Rear half of the neck cover on a robot whose head nods 15° down and 25° up. No finger over 5 mm may enter between head and neck. Datum: the neck's axis, X forward, z from the floor.

- Head: its lip swings about a Y axis at z 712. Its inner path is a ball of radius 91, and at the nape also an egg of radius 101.3 and half length 83 along Y.
- Below: a fixed light ring, 124 across, top at z 610, with a lip 119.7 across up to z 612.8. The cover turns over it.
- Carrier plate: z 618 to 620.5, radius 58.9, with straight sides at y ±43. It holds and turns the cover.
- Front half: meets at x 0. Inside the seam its tongue reaches back to x -3, with its outside 1.65 mm under the cover's surface. Its screw posts end at x 2, y ±53, z 624, for 2.9 mm screws from behind.

Silver in colour. Hands push with up to 90 N. 1,000 yearly, indoors.

To keep the gap constant while the head nods, the outside must be round about the tilt axis. The 124 mm neck therefore flares into a ball of 89 mm radius, with a bulge of 99.3 mm at the nape. Both stay 2 mm inside the lip's path. The rim rises 7.5° toward the back to keep the joint covered.

It is moulded in ABS, 3 mm thick, and painted silver. It draws straight backward.

The foot runs at z 611, 1 mm over the ring, and is rebated inside so that the ring's lip reaches in against dust.

Two ribs, 1.6 mm thick, form a 2.6 mm groove for the carrier plate, so the half is held along the plate's round edge. Webs at the groove's ends bear on the plate's straight sides.

Two deep tubes hide the screw heads and reach across the seam to the front half's posts. A 3 mm lap closes the seam.

The part in build123d (millimetres):

```python
"""Collar rear."""

import math
from functools import cache
from build123d import *

SIDES = (1, -1)  # left, right
RING_Z, RING_H, NECK_D = 598, 12, 124
TILT_Z = 712
WALL = 3
RIB = 1.1
DRAFT, SHUT_OFF_DRAFT = 0.75, 4  # degrees, on ribs, bosses and pins, and where a cavity shuts on its core
CORNER = WALL / 2
SEAM = 0.2
LAP = 3
BOSS_D, PILOT_D, PILOT_DEPTH, CLEAR_D, POCKET_D = 5.6, 2.3, 23, 3.4, 6.2  # for 2.9 thread-forming screws; no pilot hole's core pin is longer than PILOT_DEPTH
POCKET_TUBE, POCKET_FLOOR = POCKET_D + 3.6, 3  # the tube round a shell screw's pocket, and the floor under its head
COLLAR_Z = RING_Z + RING_H + 1.3
DUST_LIP = 2.8
BOWL_R, BOWL_RIM = 89, 84  # the ball that closes the nodding joint, and its rim in degrees from below
BOWL_RISE, BOWL_NAPE = {1: 15, -1: 7.5}, (99.3, 81)  # its rim rises in front and behind, where it bulges, so that no finger gets under the head
COLLAR_SCREWS, COLLAR_GATE = [(2, 53, 624)], (88.8, 699.5)  # the gate's pad lies under the rim, inside the head
COLLAR_PLATE_R = 58.9
COLLAR_FLAT = 43
GROOVE_R, GROOVE_RIB, GROOVE_PLAY = 54.5, 1.6, 0.05  # the two ribs in the collar that hold the carrier plate's rim
PLATE = 2.5
TABLE_TOP = 618
X, Y, Z = Vector(1, 0, 0), Vector(0, 1, 0), Vector(0, 0, 1)
SLOPE, SHUT_OFF = (math.tan(math.radians(angle)) for angle in (DRAFT, SHUT_OFF_DRAFT))
FAR = 1200


def polar(radius, degrees):
    return radius * math.cos(math.radians(degrees)), radius * math.sin(math.radians(degrees))


def pairs(points):
    """Each point (x, y, z) and its twin."""
    return [Vector(x, side * y, z) for x, y, z in points for side in SIDES]


def block(x=(-FAR, FAR), y=(-FAR, FAR), z=(-FAR, FAR)):
    low, high = (Vector(*(pick(span) for span in (x, y, z))) for pick in (min, max))
    return Solid.make_box(*(high - low), Plane(low))


def rod(d, start, way, length, draft=0):
    """A cylinder from start along way; with draft it widens on its way, or narrows."""
    plane = Plane(start, z_dir=way)
    if draft:
        return Solid.make_cone(d / 2, d / 2 + draft * SLOPE * length, length, plane)
    return Solid.make_cylinder(d / 2, length, plane)


def prism(points, way):
    return Solid.extrude(Face(Wire.make_polygon(points)), way)


def fin(plane, x, y, length):
    """A drafted rib that rises along the plane's normal from the rectangle x, y."""
    rings = [[plane.from_local_coords((u, v, h)) for u, v in ((x[0] - g, y[0] - g), (x[1] + g, y[0] - g), (x[1] + g, y[1] + g), (x[0] - g, y[1] + g))]
             for h, g in ((0, 0), (length, 0.7 * SLOPE * length))]
    return Solid.make_loft([Wire.make_polygon(ring) for ring in rings], ruled=True)


def turned(corners, edge=0):
    """A solid of revolution about Z from corners (diameter, z), with its outer edges broken."""
    with BuildPart() as piece:
        with BuildSketch(Plane.XZ):
            Polygon(*[(d / 2, z) for d, z in broken(corners, edge)], align=None)
        revolve(axis=Axis.Z)
    return piece.part


def broken(corners, edge):
    """A lathe outline with a chamfer on each square outer corner; a third number in a corner is its own chamfer."""
    points = [complex(corner[0] / 2, corner[1]) for corner in corners]
    sense = sum((a.conjugate() * b).imag for a, b in zip(points, points[1:] + points[:1]))
    out = []
    for corner, a, p, b in zip(corners, points[-1:] + points, points, points[1:] + points[:1]):
        turn, size = (b - p) / (p - a), corner[2] if len(corner) > 2 else edge
        square = size and p.real and turn.imag * sense > 0 and abs(turn.real) < 1e-6
        out += [p + (q - p) / abs(q - p) * size for q in (a, b)] if square else [p]
    return [(2 * p.real, p.imag) for p in out]


def sleeve(bore, d, length, edge=0):
    return turned([(bore, 0), (d, 0), (d, length), (bore, length)], edge)


def spheroid(plane, radius, half):
    """An egg about the plane's y axis; its seam lies on the side of -z."""
    side = Plane(plane.origin, x_dir=plane.y_dir, z_dir=-plane.x_dir)
    arc = Edge.make_ellipse(half, radius, side, 0, 180)
    return Solid.revolve(Face(Wire([arc, Edge.make_line(arc @ 1, arc @ 0)])), 360, Axis(plane.origin, plane.y_dir))


def put(*solids):
    add(list(solids), clean=False)


def cut(*solids):
    add(list(solids), clean=False, mode=Mode.SUBTRACT)


def moulded(form, hollow, beyond, *drilled):
    """A moulding: its outer form, less all that lies beyond the parting, its hollow and the holes that are drilled later."""
    with BuildPart() as piece:
        put(form)
        cut(beyond)
        cut(hollow)
        if drilled:
            cut(*[rod(d, start, way, depth) for start, way, d, depth in drilled])
    return piece.part


def boss(start, way, length, d=BOSS_D):
    return rod(d, start, way, length, 0.7)


def web(start, way, length, toward, reach, back=0):
    """A rib that stands a little behind a boss's face."""
    return fin(Plane(Vector(start) + way * 0.5, x_dir=toward, z_dir=way), (-back, reach), (-RIB / 2, RIB / 2), length - 1)


def tied(d, start, way, length, toward, reach=16, back=0):
    """A screw boss and the rib that ties it to the wall."""
    return [boss(start, way, length, d), web(start, way, length, toward, reach, back)]


def pilot(start, way, depth=PILOT_DEPTH):
    return rod(PILOT_D, Vector(start) - way * 0.5, way, depth + 0.5, -0.7)


def pocket(joint, length):
    """The deep pocket of a shell screw that goes in from behind."""
    floor = joint - X * POCKET_FLOOR
    return [rod(POCKET_D, floor, -X, length, 0.8), rod(CLEAR_D, floor - X, X, POCKET_FLOOR + 1.5)]


def tied_tube(joint, length, toward, reach=16):
    """The tube round such a pocket, and its rib behind the seam."""
    return [boss(joint, -X, joint.X + length, POCKET_TUBE), web((-LAP, joint.Y, joint.Z), -X, length - LAP, toward, reach)]


def tube_ends(joints):
    """Where the tubes reach across the seam to the front shell's bosses."""
    return [boss(joint, -X, joint.X + LAP + 1, POCKET_TUBE) for joint in pairs(joints)]


def outward(point):
    return Y * math.copysign(1, point.Y)


def lapped(way, inset, joints=()):
    """What lies beyond a shell's seam: the front shell (way 1) keeps a tongue, the rear one gets the rebate for it, and its tubes to the joints."""
    with BuildPart() as beyond:
        put(block(x=(way * SEAM / 2, -way * FAR)))
        step = Solid.extrude(Face(inset(WALL / 2 + 0.05 + way * 0.1)).moved(Pos(-LAP, 0, 0)), X * (LAP + 1))
        (cut if way > 0 else put)(step)
        if joints:
            cut(*tube_ends(joints))
    return beyond.part


def below(plane, depth=0):
    return plane.offset(-depth) * block(z=(-FAR, 0))


def level(z):
    return Plane.XY.offset(z)


def collar_outline(inset, low, high):
    """Half section of the collar (radius, z): the neck, which flares into a ball about the tilt axis."""
    neck, ball = NECK_D / 2 - inset, BOWL_R - inset
    waist = math.degrees(math.asin(neck / ball))
    on_ball = [(ball * math.sin(math.radians(a)), TILT_Z - ball * math.cos(math.radians(a))) for a in (waist, (waist + high) / 2, high)]
    return [(neck, low), *on_ball]


def collar_body(inset, foot, low, high):
    points = collar_outline(inset, low, high)
    with BuildPart() as piece:
        with BuildSketch(Plane.XZ):
            with BuildLine():
                Polyline(points[3], (0, points[3][1]), (0, (foot + points)[0][1]), *foot, points[0], points[1])
                ThreePointArc(*points[1:])
            make_face()
        revolve(axis=Axis.Z)
    return piece.part


def nape(by=0):
    """The bulge of the ball's rear half; like the ball, it is round about the tilt axis."""
    return spheroid(level(TILT_Z), BOWL_NAPE[0] + by, BOWL_NAPE[1] + by)


def bowl_top(rim):
    return TILT_Z - polar(BOWL_R, rim)[0]


COLLAR_FOOT, COLLAR_REBATE = level(COLLAR_Z - 0.3), NECK_D / 2 - 1.2


@cache
def collar_form(way):
    rim = BOWL_RIM + BOWL_RISE[way] + 3
    with BuildPart() as form:
        add(collar_body(0, [(COLLAR_REBATE, COLLAR_FOOT.origin.Z)], COLLAR_Z, rim + 1))
        if way < 0:
            add(nape())
        fillet([edge for edge in form.faces().filter_by(GeomType.CYLINDER).edges() if edge.bounding_box().min.Z > COLLAR_Z + 1], CORNER)  # where the neck meets the ball
        add(Pos(0, *COLLAR_GATE) * block((0, way * 2.8), (-2, 0), (-2, 2)))
        if way < 0:
            add([solid for joint in pairs(COLLAR_SCREWS) for solid in pocket(joint, 55)], mode=Mode.SUBTRACT)
        split(bisect_by=level(bowl_top(rim)), keep=Keep.BOTTOM)
    return form.part


def collar_seat(way):
    """Two ribs round the inside, with a groove between them for the collar plate's rim; a web at each end bears on the plate's flats."""
    wall, middle = NECK_D / 2 - WALL, TABLE_TOP + PLATE / 2
    groove, mouth = PLATE / 2 + GROOVE_PLAY, PLATE / 2 + GROOVE_PLAY + 0.1
    ribs = [(2 * (wall + 1), middle - groove - GROOVE_RIB - 0.1), (2 * GROOVE_R, middle - groove - GROOVE_RIB + 0.05), (2 * GROOVE_R, middle + groove + GROOVE_RIB - 0.05),
            (2 * (wall + 1), middle + groove + GROOVE_RIB + 0.1)]
    slot = [(2 * GROOVE_R - 2, middle - mouth), (2 * wall, middle - groove), (2 * wall, middle + groove), (2 * GROOVE_R - 2, middle + mouth)]
    corner = math.sqrt(COLLAR_PLATE_R ** 2 - COLLAR_FLAT ** 2)

    def between(half, widening):
        """The strip between two lines along X, which pass the plate's corners at that half width."""
        return prism([(way * x, side * (half + widening * SLOPE * (x - corner)), RING_Z) for x, side in ((10, 1), (NECK_D, 1), (NECK_D, -1), (10, -1))], Z * 50)

    band = turned(ribs) + Pos(0, 0, middle - 4) * sleeve(2 * wall, NECK_D, 8)
    band = band.fillet(GROOVE_RIB / 2, [edge for edge in band.edges().filter_by(GeomType.CIRCLE) if abs(edge.radius - wall) < 0.01 and abs(edge.center().Z - middle) < 3.5])
    return (band & between(COLLAR_FLAT + GROOVE_RIB, 1)) - (turned(slot) & between(COLLAR_FLAT + 2 * GROOVE_PLAY, -1))


@cache
def collar_hollow(way):
    with BuildPart() as hollow:
        add(collar_body(WALL, [(COLLAR_REBATE, COLLAR_Z - 2), (COLLAR_REBATE, COLLAR_Z + DUST_LIP)], COLLAR_Z + DUST_LIP + 1, BOWL_RIM + BOWL_RISE[way] + 6))
        if way < 0:
            add(nape(-WALL))
        add(collar_seat(way), mode=Mode.SUBTRACT)
        for joint in pairs(COLLAR_SCREWS):
            add(tied(BOSS_D, joint, X, 45, outward(joint)) if way > 0 else tied_tube(joint, 45, outward(joint)), mode=Mode.SUBTRACT)
            if way > 0:
                add(pilot(joint, X))
    return hollow.part


def collar_seam(inset):
    half = [Vector(0, r, z) for r, z in collar_outline(inset, COLLAR_Z + 1, BOWL_RIM + 3)]
    other = [Vector(0, -p.Y, p.Z) for p in half]
    return Wire([Edge.make_line(other[0], half[0]), Edge.make_line(*half[:2]), Edge.make_three_point_arc(*half[1:]), Edge.make_line(half[3], other[3]),
                 Edge.make_three_point_arc(*other[:0:-1]), Edge.make_line(other[1], other[0])])


def collar_beyond(way):
    """What lies beyond the seam, and over the rising rim."""
    rim = Plane((0, 0, bowl_top(BOWL_RIM)), z_dir=(way * polar(1, BOWL_RISE[way])[1], 0, -polar(1, BOWL_RISE[way])[0]))
    return lapped(way, collar_seam, COLLAR_SCREWS if way < 0 else ()) + below(rim)


result = moulded(collar_form(-1), collar_hollow(-1), collar_beyond(-1))
```
